Needed: one case for a small computer that is worn on an elastic chest band. Datum: the middle of the computer's board; x across, y up, z from the case's back.

- Board: 56 × 85 × 1.5 mm, holes at x = ±24.5, y = −19 and 39.
- Spacers 11 mm high stand on the board and carry a second board, 1.6 mm thick. Their M2.5 studs reach 4 mm below the computer.
- USB and network sockets fill the lower edge, reach y = −45, and stand 16 mm above the board.
- USB-C socket: left edge, y = 31.3. Its plug's grip is 11.5 × 6 mm.
- Memory card: upper edge, at x = 0, under the board.
- A flat lid, made to suit later, closes the front.
- Room: 100 mm high; the next unit starts at x = 42.
- Heat: 6 W.

PETG is printed as an open tray, floor down, 76 × 94 × 33 mm. The width follows from the board: 56 mm, plus a 9 mm screw post and 1 mm of air on each side.

Four bosses hold the board 7 mm up. Their 3.5 mm holes take heat-set M2.5 inserts for the spacers' studs, because a bare print would soon lose such fine threads. The second board's top then lies at 21.1 mm, and almost 12 mm stays free under the lid for its parts and plug.

The lower wall is cut away over 57 mm, right up to the rim, so the computer drops straight in with its sockets in place. The USB-C plug and the memory card get windows 13 mm wide, with their upper corners cut off so that they print without support.

Seven slots in each side wall let air through. The case is sewn to the band through eight holes in its floor.

The part in CadQuery (millimetres):

```python
"""Computer case."""

import cadquery as cq

WALL = 2.4
FLOOR = 2.4
POST_D = 9
POST_IN = 4.5
BOSS_D = 7.5
SEW_D = 2
PILOT_D = 2.3
VENT, BRIDGE = 3, 8
CASE = (76, 94, 33)
PI_BOARD = (56, 85, 1.5)
PI_HOLES = (49, 58)
PI_HOLES_Y = 10
PI_BOSS = 7
PI_TOP = PI_BOSS + PI_BOARD[2]
PI_POWER_Y = 31.3


def corners(width, length):
    return [(x * width / 2, y * length / 2) for x in (-1, 1) for y in (-1, 1)]


def posts(width, length):
    return corners(width - 2 * POST_IN, length - 2 * POST_IN)


def level(z):
    return cq.Workplane("XY", origin=(0, 0, z))


def make_tray(width, length, height, bosses, boss_top, boss_hole):
    """An open box with a screw post in each corner, bosses for a board, and sewing holes in its floor."""
    corner_posts = (
        level(FLOOR)
        .pushPoints(corners(width, length))
        .rect(2 * POST_D, 2 * POST_D)
        .extrude(height)
        .edges("|Z")
        .fillet(POST_D / 2)
    )
    cavity = level(FLOOR).rect(width - 2 * WALL, length - 2 * WALL).extrude(height).cut(corner_posts)
    return (
        cq.Workplane("XY")
        .rect(width, length)
        .extrude(height)
        .edges("|Z")
        .fillet(POST_IN)
        .faces("<Z")
        .edges()
        .chamfer(0.4)
        .cut(cavity)
        .copyWorkplane(level(height))
        .pushPoints(posts(width, length))
        .hole(PILOT_D, 9)
        .copyWorkplane(level(FLOOR))
        .pushPoints(bosses)
        .circle(BOSS_D / 2)
        .extrude(boss_top - FLOOR)
        .copyWorkplane(level(boss_top))
        .pushPoints(bosses)
        .hole(boss_hole, boss_top - 1.2)
        .copyWorkplane(level(FLOOR))
        .rarray(8, length - 14, 4, 2)
        .hole(SEW_D, FLOOR)
    )


def window(wall, along, width, low, high):
    """A wide opening in a wall. It has its upper corners cut off, so that the printer bridges it."""
    cut_off = (width - BRIDGE) / 2
    return (
        wall.polyline([
            (along - width / 2, low),
            (along + width / 2, low),
            (along + width / 2, high - cut_off),
            (along + BRIDGE / 2, high),
            (along - BRIDGE / 2, high),
            (along - width / 2, high - cut_off),
        ])
        .close()
        .extrude(WALL)
    )


PI_SEATS = [(x, y + PI_HOLES_Y) for x, y in corners(*PI_HOLES)]

width, length, height = CASE
tray = make_tray(*CASE, PI_SEATS, PI_BOSS, 3.5)

left = cq.Workplane("YZ", origin=(-width / 2, 0, 0))
back = cq.Workplane("XZ", origin=(0, length / 2, 0))

ports = (
    cq.Workplane("XY", origin=(0, -length / 2, PI_BOSS - 0.5))  # USB and Ethernet
    .box(PI_BOARD[0] + 1, 4 * WALL, height, centered=(True, True, False))
)
power = window(left, PI_POWER_Y, 13, PI_TOP - 2.5, PI_TOP + 7.5)  # USB-C
card = window(back, 0, 13, FLOOR + 1, PI_BOSS + 3)  # memory card
vents = (
    cq.Workplane("YZ")
    .pushPoints([(y, (10 + 26) / 2) for y in range(-28, 21, 8)])
    .rect(VENT, 26 - 10)
    .extrude(width, both=True)
)

result = tray.cut(ports).cut(power).cut(card).cut(vents)
```
